Under the sloping front of a vehicle's hood lie the vacuum filter, valves and fuses, and a fitter reaches them through an opening of 840 × 230 mm that this part covers. The slope is a flat 2 mm steel panel, 306 mm from bend to bend and 996 mm wide, with flush M5 rivet nuts at 0 and 430 mm to each side of the opening's centre, 125 mm above and below it. It should keep cardboard dust out and bear a hand that leans on it; one vehicle takes one, so 100 a year.

Six rivet nuts, 10 mm outside the opening, already set the screw pattern. What is left to choose is the edge, the thickness and whether to fold it.

I leave it flat, since a flat sheet rests on the slope all round, through a strip of foam, and a hand's push then goes into the panel and not only into the screws. A 20 mm lap makes it 880 × 270 mm, which leaves 18 mm to each bend of the slope and puts every hole 10 mm from the edge. The corners are rounded to 8 mm because hands pass them.

Bare 2 mm sheets would gape between screws up to 430 mm apart, and the hood's fans draw air in through any gap. So a strip of soft open-cell foam, 6 mm wide and 3 mm thick, is stuck under the lap all round after painting, in the 7 mm between the opening and the screw holes. Air that seeps through it leaves its dust there. The foam is soft enough for the screws to draw the sheets together beside it. Squeezed to 2 mm, it pushes with about 5 kPa, or 0.03 N per mm of strip. Between two screws that bows half the hatch, 135 mm wide and so of 90 mm⁴, by 5 × 0.03 × 430⁴ / (384 × 210,000 × 90) = 0.7 mm. The gap thus stays under 2 mm and the foam squeezed, with 1.3 mm to spare for sheets that aren't quite flat.

At 2 mm, DC01 cut by laser gives a hatch of 3.7 kg, light enough to hold with one hand on a slope. The 5.5 mm holes leave play for the rivet nuts' positions.

The part in build123d (millimetres):

```python
"""Nose hatch."""

from build123d import *

CLEAR = {3: 3.4, 4: 4.5, 5: 5.5, 6: 6.6, 8: 9, 10: 11, 12: 13.5}
NOSE_HATCH, NOSE_HATCH_LAP = (840, 230), 20  # in the slope, over filter, valves and fuses
PANEL_T = 2
DOWN = (Align.CENTER, Align.CENTER, Align.MAX)


def level(points, z):
    return [Pos(x, y, z) for x, y in points]


def holes(places, d, depth):
    with Locations(*places):
        Cylinder(d / 2, depth, align=DOWN, mode=Mode.SUBTRACT)


NOSE_HATCH_SCREWS = [(i * (NOSE_HATCH[0] + NOSE_HATCH_LAP) / 2, k * (NOSE_HATCH[1] + NOSE_HATCH_LAP) / 2) for i in (-1, 0, 1) for k in (-1, 1)]

# A strip of soft foam, 6 x 3, is stuck under the lap, between the opening and the screw holes
with BuildPart() as hatch:
    with BuildSketch():
        RectangleRounded(*[size + 2 * NOSE_HATCH_LAP for size in NOSE_HATCH], 8)
    extrude(amount=PANEL_T)
    holes(level(NOSE_HATCH_SCREWS, PANEL_T), CLEAR[5], PANEL_T)

result = hatch.part
```
